Job: close the top of a cabinet and carry its exhaust fans. Origin is the centre of the finished top surface, x across, y to the rear.

The frame's top is 1.5 mm below that surface and its sides are at x = ±468.5. It has M5 tapped holes at x = ±448.5, y = 0 and ±500. Side panels end 51 mm down and must be met with a narrow seam. Corner covers rise to the top surface: their inner faces are at x = ±468.5 and y = ±726.5, and their side edges at y = ±628.

Four pipe ends with 119 mm flanges stand up through the roof at (0, -88), (0, 100), (-160, -88) and (-320, -88), and the roof must lift off over them. Two 1.3 kg fans, body 172 mm, M5 screws on a 190 mm square, sit at (±230, -330). An M32 cable gland goes at (0, -420). Yearly need: 200.

One folded sheet does it: 1.5 mm DC01, so that it fills the step between frame and finished surface. The sides fold down 50 mm, leaving a 1 mm seam above the panels. They stand 942 mm apart outside, which clears the frame by 1 mm a side, so the roof drops on without scraping.

The folded sides stop at y = ±627, short of the covers. Beyond them the top continues flat to ±726 and narrows to 934 mm, so it lies inside the covers.

Pipe holes are 123 mm, 2 mm clear of the flanges all round. Fan holes are 174 mm. The fans' screws get 6.4 mm holes for pressed-in nuts, since 1.5 mm of sheet would hold fewer than two turns of M5. Six 7 mm holes take the roof's own screws.

Laser cutting and two folds need no tooling. Edges are brushed in the flat before folding and powder coating.

The part in OpenSCAD (millimetres):

```openscad
// Roof.

$fn = 192;

WIDTH = 940;
SHEET = 1.5;
SEAM = 1;
EDGE = 0.3;  // break on the cut edges of the outer sheets, brushed in the flat
FACE_Y = 728;
COVER_W = 100;
ROOF_DROP = 50;
ROOF_SCREW_Y = [-500, 0, 500];
ROOF_PLAY = 1;
ROOF_FANS = [[-230, -330], [230, -330]];
ROOF_FAN_D = 172;
ROOF_FAN_SCREWS = 190;
MAINS_AT = [0, -420];
PANEL_HOLE = 7;
CLINCH_D = 6.4;
TUBE_W = 40;
TUBE_X = WIDTH / 2 - SHEET - TUBE_W / 2;
BEARER_Y = [-660, -240, 320, 660];
MAIN = [101.6, 2, 119, 110, 28];
GAP = 2;
FERRULE_L = MAIN[4];
ELBOW_R = 100;
VALVE_L = 90;
HEADER_L = 70;
CONE_L = 70;
FILTER = [315, 180, 1];  // shell length, place of the outlet, and its side: up or down
PORT_PITCH = 160;
PORT_Y = -218;
TANK_Y = (BEARER_Y[2] + BEARER_Y[3]) / 2;
OUTLET_R = 190;
JOINTS = 2 * (FERRULE_L + GAP);  // what the two clamp joints add to the length of a valve or meter
RISER_Y = PORT_Y + GAP + FERRULE_L + ELBOW_R;
COLUMN_Y = TANK_Y - OUTLET_R - GAP - FERRULE_L - ELBOW_R;
HEADER_Y = COLUMN_Y + ELBOW_R + CONE_L + FILTER[1];
SUPPLY_Y = HEADER_Y - 2 * ELBOW_R - HEADER_L - JOINTS - VALVE_L;
PORTS = [[0, RISER_Y], [0, SUPPLY_Y], [-2 * PORT_PITCH, RISER_Y], [-PORT_PITCH, RISER_Y]];  // return, supply, water in, water out
GLAND_D = 32;

eps = 0.01;

roof_w = WIDTH + 2 * ROOF_PLAY;
skirt_l = 2 * (FACE_Y - COVER_W - SEAM);

// Block along y with its two long top edges rounded.
module rounded_block(w, length, z0, z1, r) {
    rotate([90, 0, 0])
        linear_extrude(length, center = true)
            hull() {
                translate([-w / 2, z0])
                    square([w, z1 - r - z0]);
                for (s = [-1, 1])
                    translate([s * (w / 2 - r), z1 - r])
                        circle(r);
            }
}

// Space under the folded sheet, grown by g on the sides and the top.
module inside(length, g = 0) {
    rounded_block(roof_w - 2 * SHEET + 2 * g, length, -ROOF_DROP - 1, -SHEET + g, SHEET + g);
}

// Top and skirts, with the cut edges broken on both sides.
module folded() {
    difference() {
        hull() {
            rounded_block(roof_w, skirt_l - 2 * EDGE, -ROOF_DROP + EDGE, 0, 2 * SHEET);
            rounded_block(roof_w - 2 * EDGE, skirt_l, -ROOF_DROP, -EDGE, 2 * SHEET - EDGE);
        }
        inside(skirt_l + 2);

        // Inner breaks at the two ends
        for (s = [-1, 1])
            hull() {
                translate([0, s * (skirt_l / 2 - EDGE - eps / 2), 0])
                    inside(eps);
                translate([0, s * (skirt_l / 2 + 1 + eps / 2), 0])
                    inside(eps, EDGE + 1);
            }

        // Inner breaks along the bottom of the skirts
        rotate([90, 0, 0])
            linear_extrude(skirt_l + 2, center = true) {
                x = roof_w / 2 - SHEET;
                g = EDGE + eps;
                polygon([
                    [-x, -ROOF_DROP + EDGE],
                    [-x - g, -ROOF_DROP - eps],
                    [x + g, -ROOF_DROP - eps],
                    [x, -ROOF_DROP + EDGE]
                ]);
            }
    }
}

// Flat sheet below z = 0, with its cut edges broken on both sides.
module flat_sheet(w, length) {
    translate([0, 0, -SHEET / 2])
        hull() {
            cube([w, length, SHEET - 2 * EDGE], center = true);
            cube([w - 2 * EDGE, length - 2 * EDGE, SHEET], center = true);
        }
}

// Folded sheet, with the top running on past the skirts at both ends
module sheet() {
    folded();
    flat_sheet(WIDTH - 4 * SHEET, 2 * (FACE_Y - 2));
}

fan_screws = [
    for (p = ROOF_FANS, i = [-1, 1], j = [-1, 1])
        p + [i, j] * ROOF_FAN_SCREWS / 2
];

module drill(points, r) {
    for (p = points)
        translate([p[0], p[1], -SHEET - 1])
            cylinder(h = SHEET + 2, r = r);
}

module holes() {
    drill(PORTS, MAIN[2] / 2 + 2);
    drill([MAINS_AT], GLAND_D / 2 + 0.25);
    drill(ROOF_FANS, ROOF_FAN_D / 2 + 1);
    drill(fan_screws, CLINCH_D / 2);
    drill([for (s = [-1, 1], y = ROOF_SCREW_Y) [s * TUBE_X, y]], PANEL_HOLE / 2);
}

difference() {
    sheet();
    holes();
}
```
